Five motors of a robot hand are screwed to this part, and it hangs on the wrist. Left and right hands should use the same piece: 200 a year.

The wrist's roll axis is the datum, with y across the hand and z upward. The actuator's output has an 8.9 mm spigot and four M2.5 on a 16 mm circle. Its face and those of all the motors lie in one plane.

Four finger motors take M2 screws at z = -75 and -80, at y = -32, -14, 4 and 22. The thumb's swing motor takes two at z = -51, at y = 10 and 15, or at -10 and -15 on the other hand. A circuit board needs M3 threads at (0, -42) and (-5, -76). The two palm shells screw on from the back with M3 at y = ±8, z = -29 and -65.

The hand lifts 1 kg, 100 mm below the axis, and the wrist's peak is 3.5 N m.

Since all the mating faces share one plane, the part is a flat plate, 3 mm thick, milled from 7075 and anodised.

It starts as a 22 mm disc on the actuator, narrows to 16 mm, and widens to 71 mm where the four finger motors sit side by side. The weak place is just above the neck, where the holes of the lower two wrist screws leave about 13 mm of the width. There the wrist's peak of 3.5 N m makes about 3500 / 19.5 = 179 MPa, well below the alloy's yield of about 500. The load of 1 kg alone, 94 mm further down, gives 47 MPa.

To serve either hand, the plate has screw holes for the swing motor on both sides; one pair stays empty.

The M2 heads sit in recesses 1.5 mm deep and stand out only 0.5 mm under the shells. The other 1.5 mm of plate stays under each head. Six M3 threads for board and shells go right through, so two set-ups on the mill finish the piece.

CAD program (CadQuery, mm):

```python
"""Hand plate."""

import cadquery as cq

SIDES = {1: "left", -1: "right"}
CUTTER = 4.2  # inside corners of milled links
CLEARANCE = {2: 2.4, 2.5: 2.9, 3: 3.4, 4: 4.5, 5: 5.5, 6: 6.6, 8: 9}  # ISO 273
CAP_HEAD = {2: (3.8, 2, 1.5), 2.5: (4.5, 2.5, 2), 3: (5.5, 3, 2.5), 4: (7, 4, 3), 5: (8.5, 5, 4), 6: (10, 6, 5), 8: (13, 8, 6)}  # ISO 4762: across, high, key
WRIST_L = 26
WRIST_CIRCLE = 16
EAR_D = 22
EAR_T = 3
KNUCKLE, FINGER_PITCH = (7, -92), 18  # x and z from the wrist's roll axis
SKIN_Y = 1.5
SWING_AT = (7, 27, -51)
MOTOR_SHIFT = -3.5
MOTOR_SCREWS = (12, 17)
PALM_SCREWS, HAND_BOARD_SCREWS = (8, (-29, -65)), [(0, -42), (-5, -76)]
HAND_PLATE = [(8, 0), (8, -15), (18, -25), (18, -48), (35.5, -68), (35.5, -83)]  # half of its outline


def mirrored(half):
    return [*half, *[(-x, y) for x, y in half[::-1] if x]]


HAND_FACE, SPOT = WRIST_L / 2, 1.5

# Screw places as (y, z)
finger_screws = [
    ((k - 1.5) * FINGER_PITCH - SKIN_Y + MOTOR_SHIFT, KNUCKLE[1] + z)
    for k in range(4)
    for z in MOTOR_SCREWS
]
# The motor that swings the thumb lies across the hand's plate; the plate serves either hand
swing_screws = [(side * (z - SWING_AT[1]), SWING_AT[2]) for side in SIDES for z in MOTOR_SCREWS]
palm_screws = [(way * PALM_SCREWS[0], z) for way in (1, -1) for z in PALM_SCREWS[1]]

plate = (
    cq.Workplane("YZ", origin=(HAND_FACE, 0, 0))
    .circle(EAR_D / 2)
    .extrude(EAR_T)
    .polyline(mirrored(HAND_PLATE))
    .close()
    .extrude(EAR_T)
)

# The corners that a cutter leaves round: under the ear, at the neck and at the palm's flare
plate = (
    plate.edges("|X")
    .filter(lambda e: abs(e.Center().y) < 9 or abs(e.Center().z - HAND_PLATE[3][1]) < 0.1)
    .fillet(CUTTER)
)

plate = (
    plate.faces(">X")
    .workplane(origin=(0, 0, 0))
    # wrist ear
    .pushPoints([(0, 0)])
    .hole(9)
    .polarArray(WRIST_CIRCLE / 2, 45, 360, 4)
    .hole(CLEARANCE[2.5])
    # finger and thumb motors
    .pushPoints(finger_screws + swing_screws)
    .cboreHole(CLEARANCE[2], CAP_HEAD[2][0] + 0.4, SPOT)
    # threads for the hand's board and shell
    .pushPoints(HAND_BOARD_SCREWS + palm_screws)
    .hole(3)
)

result = plate
```
